- The top plate of a suction foot that lifts full sacks of up to 30 kg. Datum: the foot's centre, on the plate's upper face.
- The sack's flat top, as it hangs from the foot, is about 352 × 228 mm.
- In the centre a neck is welded in: a spigot of 69.7 mm, 3 mm long, below a 78 mm collar.
- Underneath, a rim is rolled to follow the plate's edge. The seal inside it ends 20.5 mm in from that edge.
- Six 12 mm posts are welded underneath, 100 mm apart lengthwise and 45 mm to either side. With a ring of 1.5 mm strip, welded on 20 mm in from the plate's edge, they carry the mesh that the sack is drawn up against.
- Within the seal, 310 mbar must hold 30 kg four times over.
- Loads: 400 mbar on the plate; 370 N through the neck.
- Food and feed dust, wiped down; 60 a year.

Holding 30 kg four times over at 310 mbar takes 38,000 mm² inside the seal. A circle that fits the sack's width would leave its length unused, so the plate is an oval with round ends, 356 × 230 mm. It leaves 51,900 mm² inside the seal. The plate oversteps the sack's flat top by 2 mm at the ends and 1 mm at the sides, but the seal's inner edge, 315 × 189 mm, lies 18 mm or more within it, so nearly the whole width of the seal bears. Round ends also let the rim be rolled from one strip, with no corners to seal.

It is laser-cut from 3 mm stainless 304, which welds to the neck and rim and can be wiped without paint to chip. The hole is 70 mm, so the neck's spigot drops in and centres itself for welding.

The sack's thrust on the mesh holds the plate up at the posts, so it acts as a flat slab on columns about 100 mm apart. At 400 mbar it sees roughly 1.2 × 0.04 × (100/3)² = 53 MPa over a 12 mm post, about a quarter of the 205 MPa at which 304 yields. The cut edges are broken by 0.2 mm for the hands.

The model, in CadQuery:

```python
"""Foot top. z = 0 is the plate's lower face; the datum, on its upper face, is at z = 3."""

import cadquery as cq

EDGE_BREAK = 0.2  # brushed onto the cut edges of pieces that are too large for the tumbler
FOOT_L = 356
FOOT_T = 3
FOOT_W = 230
FOOT_HOLE = 70


def brushed_plate(sketch, t):
    """With the edges of both faces broken."""
    return sketch.extrude(t).faces("|Z").edges().chamfer(EDGE_BREAK)


def foot_top_sketch():
    return cq.Workplane("XY").slot2D(FOOT_L, FOOT_W).circle(FOOT_HOLE / 2)


def make_foot_top():
    return brushed_plate(foot_top_sketch(), FOOT_T)


result = make_foot_top()
```
